- Front and both flanks of a sensor housing on top of a driverless truck.
- Datum: the housing's front face, and the top of its floor plate.
- The floor plate is 232 mm long and 330 wide, front corners rounded to 27. A lid lies on pillars 100 above it. A separate plate closes the back. The wall is welded to the floor plate and to this one.
- On each flank, a signal lamp: centre 168 back and 50 up, four M4 screws in an 82 mm square, its lead leaving at the centre.
- On each flank, a projector bracket: two M5 screws at 49 and 71 back, 64 up; its lead enters at 60 back, 88 up.
- Leads carry 15 mm plugs.
- People may push on it with 300 N. Indoors.
- 300 a year.

One U-shaped sheet gives the front and both flanks without a seam at the corners people see. It is S235, 3 mm thick, laser cut flat and then bent, with every hole cut in the blank. At 300 a year this needs no tool of its own.

The bends have a 24 mm inner radius, so the outside follows the floor plate's 27 mm corners. The wall is 100 mm high, the same as the pillars, and closes the gap to the lid.

Lamp and bracket screws get plain clearance holes, 4.5 and 5.5 mm, because 3 mm of sheet is too thin for a good thread. Square weld nuts on the inside take the screws. The leads' holes are 18 mm, so the 15 mm plugs pass ready-made. The upper one leaves only 3 mm of metal under the lid, which carries no load there.

Six curved slots form a round grille in the front. The edges of the outline and the slots are broken by 0.25 mm. The round holes are drawn sharp and must be deburred too, above all the two behind the lamps, where no grommet fits and a lead could chafe.

The model, in CadQuery:

```python
"""Head wall. X runs back, with the front face at 100; Y runs across from the middle; Z runs up from the floor plate's top.
The constants give heights from the ground, where that top lies at 1,824."""

import math
import cadquery as cq

SIDES = (-1, 1)  # to either side of a centre
SKIN = 3  # thickness of the sheet
BREAK = 0.25  # chamfer on the cut edges that a hand meets, where the piece is too large to tumble
PLUG_HOLE = 18  # every lead's way passes its moulded M12 plug (IEC 61076-2-101, 15 across) and, but for the lamps', takes a split grommet
HEAD_X, HEAD_HALF, HEAD_R, HEAD_Z, HEAD_T = (100, 332), 165, 27, 1818, 6
SPACER = 100  # length of the pillars under the lid, and height of the wall
LAMP_AT, LAMP_SCREWS = (268, 1874), 82
SIDE_LINE_AT = (160, 1888)
LINE_SCREWS = 22
LINE_WAY = 24
GRILLE_Z, GRILLE_R, GRILLE_SLOT, GRILLE_ARC = 1874, (20, 32), 5, 85


def clear(d):
    """Clearance hole for a metric screw, ISO 273 medium."""
    return {3: 3.4, 4: 4.5, 5: 5.5, 6: 6.6, 8: 9, 10: 11, 12: 13.5, 16: 17.5}[d]


def grid(across, up, centre=(0, 0)):
    return [(centre[0] + a * across / 2, centre[1] + b * up / 2) for a in SIDES for b in SIDES]


def pair(distance):
    return [(s * distance / 2, 0) for s in SIDES]


def block(front, half, radius):
    """A block as high as the wall, open to the back, with its front corners rounded."""
    return (
        cq.Workplane("XY", origin=(front, 0, 0))
        .box(HEAD_X[1] - front, 2 * half, SPACER, centered=(False, True, False))
        .edges("|Z and <X")
        .fillet(radius)
    )


def polar(radius, angle):
    return radius * math.cos(math.radians(angle)), radius * math.sin(math.radians(angle))


def slot_arc(sketch, radius, start, end, width):
    """Adds a round-ended slot that follows an arc about the origin."""
    inner, outer, middle = radius - width / 2, radius + width / 2, (start + end) / 2
    (sx, sy), (ex, ey) = polar(radius, start), polar(radius, end)
    (bx, by), (fx, fy) = polar(width / 2, start - 90), polar(width / 2, end + 90)
    return (
        sketch.moveTo(*polar(outer, start))
        .threePointArc(polar(outer, middle), polar(outer, end))
        .threePointArc((ex + fx, ey + fy), polar(inner, end))
        .threePointArc(polar(inner, middle), polar(inner, start))
        .threePointArc((sx + bx, sy + by), polar(outer, start))
        .close()
    )


wall = block(HEAD_X[0], HEAD_HALF, HEAD_R).cut(block(HEAD_X[0] + SKIN, HEAD_HALF - SKIN, HEAD_R - SKIN))
wall = wall.edges("(not |Z) or >X").chamfer(BREAK)

grille_up = GRILLE_Z - HEAD_Z - HEAD_T
grille = cq.Workplane(cq.Plane(origin=(HEAD_X[0], 0, grille_up), xDir=(0, -1, 0), normal=(-1, 0, 0)))
for ring, radius in enumerate(GRILLE_R):
    for angle in range(60 * ring, 360, 120):
        grille = slot_arc(grille, radius, angle, angle + GRILLE_ARC, GRILLE_SLOT)
wall = wall.cut(grille.extrude(-SKIN))

reach = GRILLE_R[-1] + GRILLE_SLOT
around_grille = cq.selectors.BoxSelector(
    (HEAD_X[0] - 1, -reach, grille_up - reach),
    (HEAD_X[0] + SKIN + 1, reach, grille_up + reach),
)
wall = wall.edges("%CIRCLE").edges(around_grille).chamfer(BREAK)

flank = cq.Workplane("XZ", origin=(0, -HEAD_HALF, -HEAD_Z - HEAD_T))
wall = (
    wall.copyWorkplane(flank)
    .pushPoints(grid(LAMP_SCREWS, LAMP_SCREWS, LAMP_AT))
    .hole(clear(4))
    .pushPoints([(SIDE_LINE_AT[0] + u, SIDE_LINE_AT[1]) for u, _ in pair(LINE_SCREWS)])
    .hole(clear(5))
    .pushPoints([LAMP_AT, (SIDE_LINE_AT[0], SIDE_LINE_AT[1] + LINE_WAY)])
    .hole(PLUG_HOLE)
)

result = wall
```
